A drone's camera gimbal hangs from this part, which itself hangs on soft dampers inside a round housing of 144 mm bore. Datum: the pan axis; angles from forward, mm.
- Dampers: four M3, on a 124 circle at 45°, above.
- Pan motor: 62 diameter, below; four M3 on a 25 circle at 45°. Its lead comes up at 22 forward, through an 8 mm grommet for a 2 mm wall.
- Slip ring: 12.5 diameter, through the centre; two M2 screws at 11.5 left and right.
- Circuit board: 68 square, above, on four press-in standoffs of 4.2 diameter, 58 apart both ways.
- Safety pins: four, 6 diameter with 16 heads below, on a 120 circle from 61°, a quarter turn apart. They must hang 2 clear all round, and catch this part if a damper tears.
- Load: 1.8 kg hung below, and 40 N sideways, from any direction, at 180 below.
- Damp air. 150 a year.

Everything here lies in one plane, so it is cut from 2 mm 5052-H32 sheet. Standoff holes are reamed and the slip ring's threads tapped afterwards, and the plate is anodised.

The outside is 138 mm, which leaves 3 mm to the housing. The dampers can move 2 mm sideways before the safety pins stop the plate, and 1 mm is then left. A solid disc would carry useless weight between motor and dampers. I keep a centre of 68 mm, a rim 5 mm wide and four spokes 20 mm wide on the diagonals, where dampers and standoffs lie anyway.

A side knock along a diagonal adds 40 × 180 / 124 = 58 N to a damper and the weight 4 N. That 62 N, 28 mm from the spoke's root, makes 1.7 N m on a section modulus of 13 mm³: about 130 MPa, under the sheet's yield of some 190.

The safety pins pass through 10 mm holes, which gives the 2 mm clearance. Each hole has a land of at least 4 mm round it, so the 16 mm head has metal to catch.

CAD program (build123d, mm):

```python
"""Isolator plate."""

import math
from build123d import *

SIDES = (-1, 1)  # right, left
CLEAR = {2: 2.4, 2.5: 2.9, 3: 3.4, 4: 4.5, 5: 5.5}
BOND = 0.1
MOTOR_PCD = 25  # the pan motor's four M3
DAMPER_PCD = 124
CATCH_PCD = 120
CATCH_ANGLE = 61
CATCH_HOLE = 10
ISOLATOR_D, ISOLATOR_T, ISOLATOR_SPOKE_W, ISOLATOR_WINDOWS = 138, 2, 20, (68, 128)
CONTROL_SCREWS = 58
STANDOFF_D = 4.2
SLIP_RING_D = 12.5
SLIP_RING_SCREW_Y = 11.5
DRIVE_LEAD_R = 22
BUSH_D = 8


def circle_of(diameter, count=4, start=45):
    """Points evenly spaced on a circle."""
    return [(diameter / 2 * math.cos(a), diameter / 2 * math.sin(a)) for a in (math.radians(start + 360 * k / count) for k in range(count))]


CATCHES = circle_of(CATCH_PCD, start=CATCH_ANGLE)
CONTROL_HOLES = [(i * CONTROL_SCREWS / 2, j * CONTROL_SCREWS / 2) for i in SIDES for j in SIDES]


def isolator_outline():
    with BuildSketch() as windows:
        Circle(ISOLATOR_WINDOWS[1] / 2)
        Circle(ISOLATOR_WINDOWS[0] / 2, mode=Mode.SUBTRACT)
        for angle in (45, 135):
            Rectangle(ISOLATOR_D, ISOLATOR_SPOKE_W, rotation=angle, mode=Mode.SUBTRACT)
        with Locations(CATCHES):
            Circle(CATCH_HOLE, mode=Mode.SUBTRACT)
        fillet(windows.vertices(), 2.5)
    with BuildSketch() as outline:
        Circle(ISOLATOR_D / 2)
        add(windows.sketch, mode=Mode.SUBTRACT)
        with Locations(circle_of(DAMPER_PCD) + circle_of(MOTOR_PCD)):
            Circle(CLEAR[3] / 2, mode=Mode.SUBTRACT)
        with Locations(CATCHES):
            Circle(CATCH_HOLE / 2, mode=Mode.SUBTRACT)
        with Locations((DRIVE_LEAD_R, 0)):
            Circle(BUSH_D / 2, mode=Mode.SUBTRACT)
        Circle(SLIP_RING_D / 2 + BOND, mode=Mode.SUBTRACT)
    return outline.sketch


with BuildPart() as plate:
    extrude(isolator_outline(), ISOLATOR_T)
    with Locations(CONTROL_HOLES):
        Hole(STANDOFF_D / 2)
    with GridLocations(1, 2 * SLIP_RING_SCREW_Y, 1, 2):
        Hole(1)

result = plate.part
```
